This panel closes the back of a vacuum pump's cabinet and carries the guard of its hot outlet.

Positions are (right of centre line, above floor) in mm, seen from behind.

- Room: -195 to 193 wide, 145 to 480 high; above 391, only from -193. Right of -70, couplings fill the space below 165.
- An electrical box shows from -150.5 to 169.5, above 428.
- Frame threads, M5: (-167.5, 410), (177, 396), (-132, 180), (166, 189).
- Guard, about 1 kg: M5 screws from outside at (-63, 210), (-63, 276.5), (63, 276.5).
- Oil sight glass, 30 mm over its corners, behind (68, 211).
- 15-way D socket at (-126, 312): screws 33.3 apart, rear shell 27.5 x 10.7.
- Snap-in blanking plug at (-121, 378), for an opening 15 wide and 19 high.
- Hoses and cables are tied at (-97, 192), (-161, 154) and (-105.5, 154).
- It must be earthed through its screws.
- 1,000 a year.

The panel is flat, with many openings and three places for cable ties. I punch it on a turret from 1.5 mm DC01. The same machine raises the tie bridges 4 mm out of the sheet, so these three places need no bought clips. At 1,000 a year, a press tool of its own wouldn't pay back.

**Outline.** It leaves the electrical box clear between two ears. At the lower left the panel runs down to 148 mm, which makes room for two of the bridges. Elsewhere it ends at 172 mm, above the couplings.

**Openings.** A 34 mm hole shows the whole sight glass, with 2 mm round its corners. The D socket's cut-out is 28.8 x 11.4 mm, with screw notches. There are also a 15 x 19 mm opening and four spare 5 mm holes.

**Guard.** 1.5 mm of sheet holds less than two turns of M5, so three press-in nuts take its screws.

The panel is brushed and powder-coated, with its screw seats masked for earth.

CAD program (CadQuery, mm):

```python
"""Rear panel."""

import cadquery as cq

HALF_WIDTH = 195
SKIN_T = 1.5
EDGE_BREAK = 0.2  # the panels' cut edges are brushed before coating
BEND_EDGE = 5
SHORT_EDGE = 15
WINDOW_X, WINDOW_Z = (-153.5, 171), 425.5  # where the electrical box shows
EAR_X, EAR_Z, EAR_R, PANEL_STEP_Z = (-192, 190), 475, 3, 391
PANEL_FOOT_X, PANEL_FOOT_Z = -73, (148, 172)
PANEL_SCREWS_HIGH, PANEL_SCREWS_LOW = ((-167.5, 410), (177, 396)), ((-132, 180), (166, 189))
SPARE_HOLE_D, SPARE_HOLES, SPARE_HOLE_LOW = 5, ((-181, 373), (-181, 340), (-84, 340)), (69.5, 179.5)
BLANK_AT, BLANK_CUT = (-121, 378), (15, 19)
DSUB_AT, DSUB_HOLES, DSUB_CUT, DSUB_NOTCH = (-126, 312), 33.3, (28.8, 11.4, 2), 3.2  # D-sub, shell size A, IEC 60807-3; its rear shell passes the panel
OIL_WINDOW_AT, OIL_WINDOW_D = (68, 211), 34
BRIDGES, BRIDGE_H, BRIDGE_RAMP = ((-97, 192, 47, 12), (-161, 154, 44, 6), (-105.5, 154, 44, 6)), 4, 4  # x, z, length, width of the tie bridges
GUARD_SCREWS = ((-63, 276.5), (63, 276.5), (-63, 210))
CLEAR = {3: 3.4, 4: 4.5, 5: 5.5, 6: 6.6, 8: 9, 10: 11, 12: 13.5, 16: 18}

PANEL_OUTLINE = [(-HALF_WIDTH, PANEL_FOOT_Z[0]), (PANEL_FOOT_X, PANEL_FOOT_Z[0]), (PANEL_FOOT_X, PANEL_FOOT_Z[1]), (EAR_X[1], PANEL_FOOT_Z[1]), (EAR_X[1], EAR_Z),
                 (WINDOW_X[1], EAR_Z), (WINDOW_X[1], WINDOW_Z), (WINDOW_X[0], WINDOW_Z), (WINDOW_X[0], EAR_Z), (EAR_X[0], EAR_Z),
                 (EAR_X[0], PANEL_STEP_Z), (-HALF_WIDTH, PANEL_STEP_Z)]
CLINCH = {3: (6.3, 4.2, 1.5), 4: (7.9, 5.4, 2), 5: (8.7, 6.4, 2)}  # body, shank, height

# sketched in the cabinet's (x, z); the piece's origin lies at the upper foot line
panel = (
    cq.Workplane("XZ", origin=(0, 0, -PANEL_FOOT_Z[1]))
    .polyline(PANEL_OUTLINE).close()
    .extrude(-SKIN_T)
    .edges("|Y").edges(">Z").fillet(EAR_R)
)
panel = panel.pushPoints([*SPARE_HOLES, SPARE_HOLE_LOW]).circle(SPARE_HOLE_D / 2).cutBlind(-SKIN_T)
panel = panel.pushPoints([OIL_WINDOW_AT]).circle(OIL_WINDOW_D / 2).cutBlind(-SKIN_T)

for x, z, length, width in BRIDGES:
    a, b = x - length / 2, x + length / 2
    crest = [(a, 0), (a + BRIDGE_RAMP, -BRIDGE_H), (b - BRIDGE_RAMP, -BRIDGE_H), (b, 0)]
    bridge = (
        cq.Workplane("XY", origin=(0, 0, z - width / 2 - PANEL_FOOT_Z[1]))
        .polyline(crest + [(u, v + SKIN_T) for u, v in crest[::-1]]).close()
        .extrude(width)
    )
    panel = panel.pushPoints([(x, z)]).rect(length, width).cutBlind(-SKIN_T).union(bridge)

# the short edges along z are the bridges' bends and stay sharp
upright = panel.edges("|Z").filter(lambda edge: edge.Length() > SHORT_EDGE)
others = panel.edges("not |Z").filter(lambda edge: edge.Length() > BEND_EDGE)
panel = panel.newObject(upright.vals() + others.vals()).chamfer(EDGE_BREAK)

panel = panel.pushPoints([*PANEL_SCREWS_HIGH, *PANEL_SCREWS_LOW]).circle(CLEAR[5] / 2).cutBlind(-SKIN_T)
panel = panel.pushPoints(GUARD_SCREWS).circle(CLINCH[5][1] / 2).cutBlind(-SKIN_T)
panel = panel.pushPoints([BLANK_AT]).rect(*BLANK_CUT).cutBlind(-SKIN_T)

dsub_width, dsub_height, dsub_radius = DSUB_CUT
dsub = (
    cq.Workplane("XZ", origin=(DSUB_AT[0], 0, DSUB_AT[1] - PANEL_FOOT_Z[1]))
    .rect(dsub_width, dsub_height)
    .extrude(-SKIN_T)
    .edges("|Y").fillet(dsub_radius)
)
panel = panel.cut(dsub)
panel = panel.pushPoints([DSUB_AT]).slot2D(DSUB_HOLES + DSUB_NOTCH, DSUB_NOTCH).cutBlind(-SKIN_T)

result = panel
```
